The loudspeaker of a talking robot sits behind sound holes in a plastic wall and needs clamping from inside.

Datum: the rear face of the round seat that surrounds the speaker.

- The seat is 68 mm in diameter, with three M3 inserts on a 59 mm circle, 120 degrees apart.
- The speaker's rim is 50 mm in diameter. It lies flush with the datum once the foam gasket in front of it is squeezed from 3 to 2.1 mm.
- Directly behind the rim the speaker's basket is 43 mm across and narrows from there.
- The speaker weighs 45 g. It must not rattle at full volume, 3 W, or while the robot drives.
- It must come out again for repair.
- Ten a year; hidden from view.

To stop rattling, the foam needs even pressure round the whole rim, so the clamp is a closed ring and not three separate clips.

It is 68 mm outside, like the seat, and 44 mm inside. That covers 3 mm of the speaker's rim and clears the basket by 0.5 mm a side. Three 3.4 mm holes lie over the inserts, with 2.8 mm of plastic outside them.

The ring is flat. Since the rim ends flush with the seat, the screws pull the ring down until it meets the seat, and the foam is then squeezed to 2.1 mm. The seat sets the pressure, however hard someone tightens.

At 3 mm thick it takes M3 × 8 screws with 5 mm left for the inserts. It prints flat and solid in PETG, without support, and stays unpainted because nobody sees it.

The part in FreeCAD (millimetres):

```python
"""Speaker ring."""

import math

import FreeCAD as App
import Part
from FreeCAD import Vector

WALL = 3
CLEAR = {3: 3.4, 4: 4.5}
SPEAKER_D = 50
SPEAKER_SEAT = (68, 7)
SPEAKER_CIRCLE = 59


def polar(r, angle):
    return r * math.cos(math.radians(angle)), r * math.sin(math.radians(angle))


SPEAKER_SCREWS = [polar(SPEAKER_CIRCLE / 2, a) for a in (0, 120, 240)]

ring = Part.makeCylinder(SPEAKER_SEAT[0] / 2, WALL)
holes = [Part.makeCylinder(SPEAKER_D / 2 - 3, WALL + 2, Vector(0, 0, -1))]
for x, y in SPEAKER_SCREWS:
    holes.append(Part.makeCylinder(CLEAR[3] / 2, WALL + 2, Vector(x, y, -1)))
ring = ring.cut(holes)

result = ring
Part.show(result)
```
